- Job: shield a 4 mm plastic air hose that runs along the floor of a tip-cleaner box from falling molten solder.
- The dross drawer slides on top of it, with its underside at z 15, and is pulled out many times a week.
- Box floor at z 2; clear width between the walls 46.
- End blocks leave 124 mm of length between them.
- The hose runs 12 from the centre line, at z 9.
- The drawer and its contents weigh a few hundred grams.
- It should lift out for cleaning once the drawer and one end block are removed.

The hose needs a roof and the drawer needs a track, and an upturned channel is both. Its top face is at z 15 and its sides stand on the box's floor, 13 mm high and 45 mm wide over all. That leaves 0.5 mm at each wall.

I use 1.5 mm stainless 304, laser-cut, bent twice and tumbled. A painted surface would be scraped bare by the drawer, and solder would burn the paint. The bare sheet also won't rust under flux.

The length is 123.4 mm, 0.3 mm short of each end block. Blocks, walls and drawer keep the channel in place, so it has no screws and no holes. Inside there is 11.5 mm of height, so the hose lies free and can be drawn through.

CAD program (CadQuery, mm):

```python
"""Hose duct. Keeps solder off the hose, and the drawer slides on it."""

import cadquery as cq

THIN = 1.5
CLEANER_SIZE = (50, 140, 75)
CLEANER_WALL = 2
DUCT_TOP = 15
DRAWER_W = 45
CLEANER_END_T = 8

start = CLEANER_END_T + 0.3
length = CLEANER_SIZE[1] - 2 * start
height = DUCT_TOP - CLEANER_WALL

channel = (
    cq.Workplane("XY", origin=(0, start, CLEANER_WALL))
    .box(DRAWER_W - 2 * THIN, length, height - THIN, centered=(True, False, False))
    .edges("|Y and >Z")
    .fillet(THIN)
)

result = (
    cq.Workplane("XY", origin=(0, start, CLEANER_WALL))
    .box(DRAWER_W, length, height, centered=(True, False, False))
    .edges("|Y and >Z")
    .fillet(2 * THIN)
    .cut(channel)
)
```
